- The exciter of a 33 kVA generator needs a rotating three-phase winding to feed the main field through a diode bridge.
- Output: 8 A a phase, for 9.8 A at an estimated 118 V after the bridge.
- Field: eight poles, shoes 45 x 34 mm, at 1,500 rpm.
- Core: 45 mm long, 130 mm diameter, 24 slots. Each slot runs from 46 to 62.5 mm radius, widens from 5.1 to 9.5 mm and has a 2.5 mm mouth.
- Along the shaft from the core's middle, the diode board's face is at 51.5 mm. Three leads meet it at 49.5 mm radius, 120 degrees apart.
- Two field leads pass through an 11 mm hole in the core, centred at 35 mm radius, and must stay free.
- The field stator, 131 mm bore, is drawn off endwise over the winding for service.
- 400 a year.

Eight poles at 1,500 rpm give 100 Hz, and 24 slots give one slot per pole and phase. Each slot holds 33 wires, so a phase in star has 24 x 33 / 6 = 132 turns. For 118 V after the bridge a phase needs about 50 V. That takes 50 / (4.44 x 100 x 132) = 0.85 mWb a pole, or 0.56 T over the shoe, before losses; a load run must confirm it.

The wire is 1.32 mm enamelled copper, which passes the 2.5 mm slot mouth and carries 8 / 1.37 = 5.8 A/mm2. Copper takes 45 of the slot's 120 mm2 and leaves room for insulation.

The end turns form rings from 43 to 63 mm radius. The inside clears the field leads' hole by 2.5 mm, and the outside lets the stator slide off with 2.5 mm to spare. They end 15 mm beyond the core, 14 mm short of the diode board. Varnish bonds these turns, which have no slot to hold them.

CAD program (build123d, mm):

```python
"""Armature winding."""

import math
from itertools import pairwise
from build123d import *

X, Y, Z = Vector(1, 0, 0), Vector(0, 1, 0), Vector(0, 0, 1)
BOTH = (-1, 1)
EXCITER_L = 45
ARMATURE_SLOTS, ARMATURE_SLOT_RS, ARMATURE_TOOTH_W = 24, (46, 62.5), 7
ARMATURE_OVERHANG = 15


def outline(*corners):
    """A polygon; a third number rounds that corner."""
    area = sum(a[0] * b[1] - a[1] * b[0] for a, b in pairwise((*corners, corners[0])))
    with BuildSketch() as sketch:
        Polygon(*[c[:2] for c in (corners if area > 0 else corners[::-1])], align=None)
        for c in corners:
            if len(c) > 2 and c[2]:
                fillet(sketch.vertices().sort_by_distance((*c[:2], 0))[0], c[2])
    return sketch.sketch


def around(shape, count, start=0):
    with BuildSketch() as sketch:
        with PolarLocations(0, count, start):
            add(shape)
    return sketch.sketch


def prism(section, axis, start, end, mode=Mode.ADD):
    """Extrudes a section along X (drawn in y, z), Y (x, z) or Z (x, y)."""
    plane = Plane.YZ.offset(start) if axis.X else Plane.XZ.offset(-start) if axis.Y else Plane.XY.offset(start)
    extrude(plane * section, amount=end - start, dir=axis, mode=mode)


def about(width, centre=0):
    return centre - width / 2, centre + width / 2


def turned(axis, *profile, at=(0, 0, 0), mode=Mode.ADD):
    """Revolves a profile of (place along the axis, radius)."""
    revolve(Plane(at, x_dir=axis, z_dir=Y if axis.Z else Z) * outline(*profile), Axis(at, axis), mode=mode)


def slot_ring(count, radii, tooth):
    """The slots between parallel teeth."""
    inner, outer = ((r, r * math.tan(math.pi / count) - tooth / 2) for r in radii)
    return around(outline(inner, outer, (outer[0], -outer[1]), (inner[0], -inner[1])), count)


inner, outer = ARMATURE_SLOT_RS
with BuildPart() as part:
    prism(slot_ring(ARMATURE_SLOTS, ARMATURE_SLOT_RS, ARMATURE_TOOTH_W), X, *about(EXCITER_L + 8))
    for e in BOTH:
        near, far = e * (EXCITER_L / 2 + 3), e * (EXCITER_L / 2 + ARMATURE_OVERHANG)
        turned(X, (near, inner - 3), (far, inner - 3, 5), (far, outer + 0.5, 5), (near, outer + 0.5))

result = part.part
```
